Please stiffen the open lower end of a sheet-metal drum that pushes cattle feed. The shell is 2 mm stainless, 518 inside radius. A flat ring, 6 thick and 40 high, sits inside its foot, with its top edge 89 above the floor. The feed or a kerb can press inward on the foot with 1,760 N over some 90 mm, and the foot must not fold or stay bent.

Inside, a castor sweeps out to radius 492 at this height, and needs 5 mm clear. A rubber skirt with its inner face at radius 506.5 hangs inside the flat ring and ends level with its top. Everything is hosed, and water must not stay in any hollow. One per drum, 100 a year.

Between the shell at 518 and the castor's 492 plus 5 there are 21 mm, so the stiffener can be 20 deep. I take square tube 20 × 20 × 2, rolled to a centre-line radius of 508. It fills the room, leaves 6 mm to the castor, and sits on the flat ring's top edge against the shell, where both can be welded to it.

In radial bending the tube has about ten times the stiffness of the 6 × 40 ring alone, 7,200 against 720 mm⁴. Shell and hoop share the load. I estimate about 164 MPa in the hoop at 1,760 N, to be tested.

It is stainless 304 like the shell. A 3 mm hole in the underside lets gas out when the seam is welded. It lies at radius 503, inside the skirt, so the rubber doesn't cover it. Left open, it fails the need to stay free of water: a warm tube that cools by 20 °C under the hose can suck in some 50 ml, and that doesn't run out again, because water bridges so small a hole and the tube has no other to let air in. So I have the hole welded shut once the hoop is welded into the drum and has cooled, before the drum is first washed and the skirt goes in. The tube's own seam is welded tight all round, so the tube is then closed and no water gets in. The model shows the hoop as it goes into the drum, with the hole still open.

The model, in CadQuery:

```python
"""Foot hoop. It keeps the drum's open end round against the feed and the fence's kerb. z = 0 is the tube's middle, 99 mm above the floor."""

import cadquery as cq

DRUM_D = 1040
DRUM_T = 2
DRUM_IN = DRUM_D / 2 - DRUM_T
HOOP_W, HOOP_WALL, HOOP_CORNER, HOOP_VENT = 20, 2, 3, 3  # square tube on the foot ring
HOOP_R = DRUM_IN - HOOP_W / 2


def ring(width, corner):
    section = cq.Sketch().rect(width, width).vertices().fillet(corner).reset()
    return (
        cq.Workplane("XZ")
        .placeSketch(section.moved(cq.Location((HOOP_R, 0, 0))))
        .revolve(360, (0, 0, 0), (0, 1, 0))
    )


def hoop_vent():
    """In the underside, across from the seam and clear of the skirt; it is welded shut last."""
    return (
        cq.Workplane("XY", origin=(HOOP_W / 4 - HOOP_R, 0, -HOOP_W / 2))
        .circle(HOOP_VENT / 2)
        .extrude(HOOP_WALL)
    )


hoop = (
    ring(HOOP_W, HOOP_CORNER)
    .cut(ring(HOOP_W - 2 * HOOP_WALL, HOOP_CORNER - HOOP_WALL))
    .cut(hoop_vent())
)

result = hoop
```
